A printed plastic sleeve slips over a wheelchair's aluminium armrest post. This piece sits in the sleeve's window and keeps it from being pulled off.

- Datum: the post's flat face. It has two M8 threads, 69.4 mm apart.
- The window is a slot with round ends centred on those threads, 26.6 mm wide.
- The sleeve's outer face lies 5.65 mm above the datum.
- On one side of the chair, the flat arm of a hand control is screwed down on top of this piece by the same screws.
- Somebody lifting the chair by its armrests pulls each sleeve up with 400 N.
- Screw tension must not rest on the plastic.
- 20 a year.

Plastic creeps under a tight M8 screw, so the screws need metal all the way to the post. I make the key 6.35 mm thick. It stands 0.7 mm proud of the sleeve, and a screw head or the control's arm lands on the key alone.

Its outline follows the window at a width of 26 mm, with 0.3 mm of play all round. The pull of 400 N goes from the window's end into the key's round end. Over 26 mm of width and some 5 mm of plastic that is only 3 MPa.

6061-T6 plate is cut by laser, with plain 9 mm clearance holes. Then the edges are tumbled and the piece is powder-coated.

CAD program (build123d, mm):

```python
"""Armrest key. Screwed to the bar in the sleeve's window: it keeps the sleeve on, and the screws clamp metal only."""

from math import cos, radians
from build123d import *

PLATE_M = 6.35
CLEAR = {3: 3.4, 4: 4.5, 5: 5.5, 6: 6.6, 8: 9, 10: 11}
BAR_LEAN = 18
BAR_SCREW_Z, ARM_KEY_W, ARM_KEY_T = (604, 670), 26, PLATE_M
ARM_KEY_SCREWS = (BAR_SCREW_Z[1] - BAR_SCREW_Z[0]) / cos(radians(BAR_LEAN))

with BuildPart() as part:
    with BuildSketch():
        SlotCenterToCenter(ARM_KEY_SCREWS, ARM_KEY_W)
        with GridLocations(ARM_KEY_SCREWS, 0, 2, 1):
            Circle(CLEAR[8] / 2, mode=Mode.SUBTRACT)
    extrude(amount=ARM_KEY_T)

result = part.part
```
